When incubator shakers are stacked, an angle rail on each side of the upper unit's base carries it on the unit below. This part closes one side of the base and holds that rail.

Requirements, from the part's middle and underside:
- It spans the base's depth of 614 mm. Two beams, 50 mm wide and 70 mm high, end against its inner face, centred 282 mm in front of and behind the middle. A deck rests on their tops.
- The rail stands 65 mm high against the outer face. Its M12 × 20 bolts pass a 3 mm washer and 5 mm of rail, 32 mm up, at 207 mm in front and at 44 and 207 mm behind.
- Bolts are fitted from outside; the back can't be reached with a spanner.
- Load: 2 kN per side, borne by the rail 28 mm outside this part.
- Needed: 800 a year, for left and right.

With no spanner behind, the threads have to be in the part itself. After washer and rail, 12 mm of each bolt remains, so I use 12 mm flat bar: the bolt fills the thread and ends flush with the inner face. That is one diameter of M12, nearly seven turns.

The rail bears 28 mm outside the bar and pivots on its upper edge, 33 mm above the bolts. It therefore pulls on them with 2,000 × 28 / 33 = 1.7 kN, or 570 N each, besides 670 N each of downward load. Both are small for M12.

The bar is S235, 70 mm high to match the beams and sawn to 614 mm. It is welded to the beams and deck. The three threads go right through, so the same piece fits left and right. The base is powder-coated after welding, with the three threads plugged, since powder on their flanks would keep the bolts out.

The model, in CadQuery:

```python
"""Side bar."""

import cadquery as cq

BASE_L = 614
TUBE_H = 70
SIDE_T = 12
RAIL_BOLT_Z = 32
RAIL_BOLTS = (-207, -44, 207)

bolt_holes = (
    cq.Workplane("XZ")
    .pushPoints([(x, RAIL_BOLT_Z) for x in RAIL_BOLTS])
    .circle(12 / 2)
    .extrude(SIDE_T, both=True)
)

result = (
    cq.Workplane("XY")
    .box(BASE_L, SIDE_T, TUBE_H, centered=(True, True, False))
    .cut(bolt_holes)
)
```
